A 14 mm bundle of greased cables and air hoses rises through a robot's waist, inside a hollow steel shaft that spins at up to 1,500 rpm. We need a guard between the two.

Take z = 0 on the turret's floor, on the waist axis. The shaft has a 29 mm bore from z = -7 down to -62.5, and a pulley with a 30 mm bore continues it to -70. The turret has a 28 mm hole from z = -6 to 0, a recess of 48 x 37 mm around it, and two M3 threads on a 38 mm circle along the recess's length. The guard turns with the turret, ±150° against the base.

Above the floor the bundle must be held at about z = 15, so that the twist stays below. It then leaves to one side. Dry rooms up to 40 °C; 600 a year.

Cables will rub on this piece and a steel shaft runs close by, so I choose acetal: it is slippery, and it doesn't damage a cable's jacket. It is turned from bar while solid, then drilled, which keeps the thin wall from flexing under the tool.

The tube is 27.5 mm outside and 25 inside. That leaves 0.75 mm to the spinning bore all round, and the bundle fills (14/25)² = 31% of the room. It runs down to z = -89, some 19 mm past the pulley, so slack cable can't touch a moving edge. A 27.9 mm seat centres it in the turret.

The 3 mm flange is milled to 36 mm across to fit the recess. Above it, part of the wall rises to z = 22 as a saddle, with a 6 mm groove at z = 15 for a cable tie. The rest is cut away so that the bundle can leave sideways. The lower mouth and the saddle's top are eased. Where the wall is cut away, the bore has an edge at z = 3, nearly three quarters of the way round. Cables would chafe on it if it were sharp, so it has a 1 mm round.

The part in build123d (millimetres):

```python
"""Guide tube."""

import math
from collections import namedtuple
from build123d import *

DECK_Z = 154
Hollow = namedtuple("Hollow", "od flange pcd n body depth height out out_pcd out_n bore shaft hub hub_pcd hub_end")
HOLLOW_25 = Hollow(115, 9, 102, 12, 90, 27.5, 21, 76, 57, 12, 29, 35, 42, 35.5, 33.5)  # chosen for its bore
CLEARANCE = {2.5: 2.9, 3: 3.4, 4: 4.5, 5: 5.5, 8: 9}
COUNTERBORES = {2.5: 5.3, 3: 6.4, 4: 8}  # a head has twice the room that its shank has
WAIST_FACE_Z = DECK_Z + HOLLOW_25.height
FLOOR_Z = WAIST_FACE_Z + 8
TUBE_D, TUBE_BORE, TUBE_SEAT, TUBE_FLANGE, TUBE_END_Z = 27.5, 25, 28, (46, 36), 94
SADDLE_D, SADDLE_H, SADDLE_Y, SADDLE_TIE = 31, 22, -8, 15  # a part of the guide tube's wall rises over its flange, and the harness is tied to it


def outline(points, plane=Plane.XY):
    """A polygon; a third number rounds that corner."""
    with BuildSketch(plane) as sketch:
        with BuildLine():
            Polyline([p[:2] for p in points], close=True)
        make_face()
        for p in points:
            if len(p) > 2:
                fillet(sketch.vertices().sort_by_distance((*p[:2], 0))[0], p[2])
    return sketch.sketch


def polar(r, angle, about=(0, 0)):
    return about[0] + r * math.cos(math.radians(angle)), about[1] + r * math.sin(math.radians(angle))


def ring(pcd, n, start=0, about=(0, 0)):
    return [polar(pcd / 2, start + k * 360 / n, about) for k in range(n)]


def corners(w, h, about=(0, 0)):
    return [(about[0] + i * w / 2, about[1] + j * h / 2) for i, j in ((-1, -1), (1, -1), (1, 1), (-1, 1))]


def pad(w, h, r, about=(0, 0)):
    return outline([(*p, r) if r else p for p in corners(w, h, about)])


def upright(sketch, z0, z1, mode=Mode.ADD, taper=0):
    """Extrudes a plan from z0 to z1."""
    return extrude(Plane.XY.offset(z0) * sketch, amount=abs(z1 - z0), dir=(0, 0, z1 - z0), taper=taper, mode=mode)


def broken(profile):
    """A turned profile of (diameter, z); a third number chamfers that corner, or rounds it if it is negative. Gives (radius, z)."""
    points, out = [Vector(p[0] / 2, p[1]) for p in profile], []
    for k, p in enumerate(profile):
        near = (points[k - 1], points[(k + 1) % len(points)])
        if len(p) > 2 and p[2] > 0:
            out += [tuple(points[k] + (q - points[k]).normalized() * p[2])[:2] for q in near]
        else:
            out.append((p[0] / 2, p[1], *[-r for r in p[2:]]))
    return out


def turned(profile, grooves=()):
    """Revolves a profile about z, and cuts grooves of (diameter, root diameter, middle, width)."""
    revolve(outline(broken(profile), Plane.XZ), Axis.Z)
    for d, root, z, width in grooves:
        revolve(outline(corners(abs(d - root), width, (d / 2, z)), Plane.XZ), Axis.Z, mode=Mode.SUBTRACT)


Holes = namedtuple("Holes", "places d depth blind tap tap_depth bore sink ream", defaults=(False, 0, 0, None, 0, False))


def on_top(z, points):
    return [Pos(x, y, z) for x, y in points]


def cleared(places, m, depth, sunk=0, countersunk=False):
    return Holes(places, CLEARANCE[m], depth, bore=(COUNTERBORES[m], sunk) if sunk else None, sink=2.24 * m * countersunk)


def drill(*patterns):
    """Cuts each pattern: counterbore or countersink, thread at its major diameter, bore and drill point."""
    for h in patterns:
        mouth = (h.tap or h.d) / 2
        steps = [(h.bore[0] / 2, 0), (h.bore[0] / 2, h.bore[1]), (mouth, h.bore[1])] if h.bore else [(h.sink / 2, 0), (mouth, h.sink / 2 - mouth)] if h.sink else [(mouth, 0)]
        steps += [(mouth, h.tap_depth), (h.d / 2, h.tap_depth), (h.d / 2, h.depth)] if h.tap and h.blind else [(mouth, h.depth)]
        with BuildPart(mode=Mode.PRIVATE) as cutter:
            revolve(outline([(r, -z) for r, z in [(0, 0), *steps, (0, h.depth + 0.3 * h.d * h.blind)]], Plane.XZ), Axis.Z)
        with Locations(*h.places):
            add(cutter.part, mode=Mode.SUBTRACT)


TUBE_SCREWS = ring(38, 2)
TUBE_L = FLOOR_Z - TUBE_END_Z
GUIDE_TUBE = [(TUBE_BORE, -TUBE_L, 0.6), (TUBE_D, -TUBE_L, 0.3), (TUBE_D, -6.5), (TUBE_SEAT - 0.1, -6), (TUBE_SEAT - 0.1, 0), (TUBE_FLANGE[0], 0), (TUBE_FLANGE[0], 3, 0.5),
              (SADDLE_D, 3), (SADDLE_D, SADDLE_H, 0.5), (TUBE_BORE, SADDLE_H, -2)]
SADDLE_GROOVE = (SADDLE_D, SADDLE_D - 1.6, SADDLE_TIE, 6)
TUBE_HOLES = {"screws": cleared(on_top(3, TUBE_SCREWS), 3, 3)}
EXIT_ROUND = 1  # on the bore's edge where the wall is cut away, so that cables don't chafe


def side_exit():
    """The room through which the bundle leaves sideways, with the round of the bore's edge."""
    with BuildPart(mode=Mode.PRIVATE) as room:
        turned([(0, 0), (TUBE_BORE, 0), (TUBE_BORE, 3, -EXIT_ROUND), (2 * SADDLE_D, 3), (2 * SADDLE_D, SADDLE_H), (0, SADDLE_H)])
        upright(pad(2 * SADDLE_D, SADDLE_D, 0, (0, SADDLE_Y + SADDLE_D / 2)), 0, SADDLE_H, Mode.INTERSECT)
    return room.part

with BuildPart() as tube:
    turned(GUIDE_TUBE, [SADDLE_GROOVE])
    upright(pad(2 * TUBE_FLANGE[0], TUBE_FLANGE[1], 0), -TUBE_L, SADDLE_H, Mode.INTERSECT)
    add(side_exit(), mode=Mode.SUBTRACT)
    drill(*TUBE_HOLES.values())

result = tube.part
```
